- Job: pass the push of a thin pressure lid into six struts, so that the lid's middle doesn't cave in.
- Datum: the lid's inner face, z = 0, and the lid's centre.
- The six struts end at z = 5, every 60° on a 64 mm radius, three of them in line with the three pods of the lid's outline. They are hexagons 7 mm across flats with an M4 bore.
- A round motor housing, 64 mm in diameter, stands on the lid's centre.
- Keep within 80 mm of the centre; other struts stand beyond.
- Load: 4 bar on the lid from outside. Over the middle 140 mm that is 6.2 kN, or about 1 kN a strut.
- Dry inside, and nothing moves.
- 60 a year.

The gap between lid and struts is 5 mm, so this is a flat piece of 5 mm plate. I laser-cut it from 6061-T6: every feature is in the outline, and no face needs machining. It stays bare, because it lives in the dry.

A ring from 64.5 to 82 mm in diameter supports the lid close round the motor housing, where no strut can stand. Six arms, 14 mm wide, run out to 69.5 mm radius, past the corners of the struts' hexagons at about 68 mm. Each strut presses with 1,000 N on some 30 mm², or 33 MPa, which the plate takes without denting. Fillets of 6.5 mm join arms and ring, where the bending is highest. The bore clears the motor housing by 0.25 mm all round, so the piece must be centred when it is glued to the lid. It must also be turned so that three arms point along the lid's pods, each within 2 mm of its strut's middle: the round bore doesn't set the angle, and an arm that misses its strut supports nothing.

The part in CadQuery (millimetres):

```python
"""Lid spider. The lid's inner face, z = 0 in the brief, is at z = 34 here."""

import math

import cadquery as cq

POD_TURNS = (0, 120, 240)
CORNER = 6.5  # fillets between arms and ring
RIM_Z = 34
RING_STRUT = 35
SHORT_STRUT = 40
RING_SCREW_R = 64
BRUSH_BODY = 64


def level(z):
    return cq.Workplane("XY", origin=(0, 0, z))


thickness = SHORT_STRUT - RING_STRUT
ring_r = BRUSH_BODY / 2 + 9

spider = level(RIM_Z).circle(ring_r).extrude(thickness)
for angle in POD_TURNS:
    arms = level(RIM_Z).slot2D(2 * RING_SCREW_R + 11, 14, angle).extrude(thickness)
    spider = spider.union(arms)

# The corners where the arms meet the ring
spider = (
    spider.edges("|Z")
    .filter(lambda e: abs(math.hypot(e.Center().x, e.Center().y) - ring_r) < 0.01)
    .fillet(CORNER)
)

bore = level(RIM_Z).circle(BRUSH_BODY / 2 + 0.25).extrude(thickness)
result = spider.cut(bore)
```
